A small tracked robot has a welded aluminium hull, closed by a screwed deck on a rubber gasket. Along each side wall, something must carry the gasket and hold the deck's screws.

- Fits between the hull's nose and transom, 659 mm apart, against a 3 mm side wall and level with its top edge.
- M4 screws stand 7 mm from the wall's inner face. From the nose they are at 19, 109, 199, 259, 369, 439, 514, 536.5, 561.5, 595, 628.5 and 653.5 mm. They reach up to 9 mm below the top edge.
- An arm on the deck can pull one screw with about 520 N.
- Batteries lift out past it, and fittings sit on the wall below: stay within 23 mm of the wall and 14 mm of the top edge.
- Rain outside, electronics inside.
- 300 a year.

This is a straight bar with a row of threads, so I saw it from 6061 flat bar, which welds to the aluminium hull, and drill and tap it.

The section is 14 x 10 mm. At 14 mm wide, the screws run down the middle and the gasket keeps almost 5 mm of rubber between each hole and the inside of the hull. At 10 mm deep, a screw that enters 9 mm has thread all the way. The 520 N pull then shears the aluminium thread with less than 10 MPa.

The twelve M4 holes go right through, which makes them easy to tap and to clear of chips after welding. They are open to the hull below, so the screws need a sealing threadlocker. The length is the full 659 mm, so the gasket's seat has no gap at the corners.

CAD program (FreeCAD, mm):

```python
"""Deck ledge. x runs to the rear from 31 mm ahead of the nose's inner face; y = 0 is the line of the screws, and z = 0 the top."""

import FreeCAD as App
import Part
from FreeCAD import Vector

BOTH = (-1, 1)
HULL_X = (15, 700)
NOSE_THICK, TRANSOM_THICK, LEDGE = 16, 10, 14
DECK_SCREW_X = (50, 140, 230, 290, 400, 470, 545, 626)
FRAME_X = (580, 672)
FOOT_SCREW = 12.5


def ledge_holes():
    return [*DECK_SCREW_X, *(x + s * FOOT_SCREW for x in FRAME_X for s in BOTH)]


x0, x1 = HULL_X[0] + NOSE_THICK, HULL_X[1] - TRANSOM_THICK
ledge = Part.makeBox(x1 - x0, LEDGE, 10, Vector(x0, -LEDGE / 2, -10))
ledge = ledge.cut([Part.makeCylinder(4 / 2, 10, Vector(x, 0, -10)) for x in ledge_holes()])

result = ledge
Part.show(result)
```
